A paste pump presses a follower into a pot with an air cylinder. The cylinder stands on a head plate carried by four columns. Design the plate. Datum: the middle between the columns, y towards the operator.

- Columns: 30 mm across, with M8 threads in their ends, at x ±148, y ±143.
- Cylinder at (0, 25), pointing down: 40 mm boss, four M8 threads on a 46.5 mm square. It pushes with up to 1,150 N, and the plate takes the reaction.
- An air tube must pass at (52, 25), with 20 mm clear.
- A sheet cover slips over the plate. Its side walls are 346 mm apart inside, and its back wall's inner face is at y = -168 mm. A front panel stands on the plate, with its outer face at y = 168 mm. The cover's side holes for M4 are at y ±100, 7 mm above the plate's underside.
- 10 a year, indoors.

The cylinder's push tries to bend the plate upwards between its columns. I use 12 mm 6061-T6, cut by laser, then drilled and tapped. Taken as a beam over 296 mm, the moment is 1,150 x 0.296 / 4 = 85 N m. At the boss hole 295 mm of width remains, so the stress is 85,000 / 7,080 = 12 MPa. The columns hold only the corners, so the plate bends along y as well, and the deflection is about 0.19 + 0.15 = 0.34 mm. The cylinder stands 25 mm off the middle, which tilts it by only 0.02°. The pot stays square to the ram.

Thickness also serves the cover: its M4 screws enter the plate's edge 7 mm above the underside, which leaves 5 mm of metal below the thread and 3 mm above it.

The outline is 345 x 336 mm, so the cover's back wall lies against one edge and the front panel stands flush with the opposite one. At 346 mm the cover would have no play to slip over the plate. At 345 mm it has 0.5 mm at each side, and the M4 screws then draw the side walls in. The boss hole is 40.5 mm and centres the cylinder; its four M8 screws come from below. The columns' screws are countersunk from above. A 20 mm hole lets the air tube through beside the ram.

A plain plate could hold neither the cylinder, the columns nor the cover, and would block the air tube. So the model below has:

- Width: 345 mm, 1 mm less than the cover inside.
- Boss: 40.5 mm through at (0, 25).
- Cylinder's screws: four of 9 mm through, on the 46.5 mm square round (0, 25).
- Columns' screws: four of 9 mm through at x ±148, y ±143, countersunk to 18 mm from above.
- Air tube: 20 mm through at (52, 25).
- Cover's screws: two M4 threads in each side edge, 11 mm deep, at y ±100 and 7 mm above the underside.

The model, in CadQuery:

```python
"""Station top, with its holes. Its underside is z = 0."""

import cadquery as cq

STATION_PLATE = (345, 336, 12)  # 1 mm narrower than the cover inside, which slips over it
COLUMNS_AT, CYLINDER_AT, CYLINDER_SCREWS, AIR_TUBE_AT = (148, 143), (0, 25), 46.5, (52, 25)
BOSS_HOLE, AIR_TUBE_HOLE, M8_HOLE, M8_SINK = 40.5, 20, 9, 18
COVER_SCREWS_AT = (100, 7)  # y, and height above the underside
M4, M4_DRILL, M4_THREAD, M4_DEPTH = 4, 3.3, 11, 12.5
DRILL_POINT = 0.3


def bore_solid(at, along):
    """A tapped M4 hole that enters at "at" and runs along x, towards the side "along" (1 or -1)."""
    r, top = M4_DRILL / 2, M4 / 2
    points = [(0, 0), (0, top), (M4_THREAD, top), (M4_THREAD, r), (M4_DEPTH, r), (M4_DEPTH + DRILL_POINT * M4_DRILL, 0)]
    return (
        cq.Workplane("XY", origin=at)
        .polyline([(along * u, v) for u, v in points])
        .close()
        .revolve(360, (0, 0, 0), (1, 0, 0))
    )


wide, deep, thick = STATION_PLATE
station_top = (
    cq.Workplane("XY")
    .box(wide, deep, thick, centered=(True, True, False))
    .edges("|Z")
    .fillet(4)
    .faces(">Z")
    .workplane(origin=(0, 0, 0))
    .rarray(2 * COLUMNS_AT[0], 2 * COLUMNS_AT[1], 2, 2)
    .cskHole(M8_HOLE, M8_SINK, 90)
    .pushPoints([AIR_TUBE_AT])
    .hole(AIR_TUBE_HOLE)
    .pushPoints([CYLINDER_AT])
    .hole(BOSS_HOLE)
    .pushPoints([
        (CYLINDER_AT[0] + a * CYLINDER_SCREWS / 2, CYLINDER_AT[1] + b * CYLINDER_SCREWS / 2)
        for a in (-1, 1)
        for b in (-1, 1)
    ])
    .hole(M8_HOLE)
)

# The cover's threads enter the side edges
for a in (-1, 1):
    for b in (-1, 1):
        station_top = station_top.cut(bore_solid((a * wide / 2, b * COVER_SCREWS_AT[0], COVER_SCREWS_AT[1]), -a))

result = station_top
```
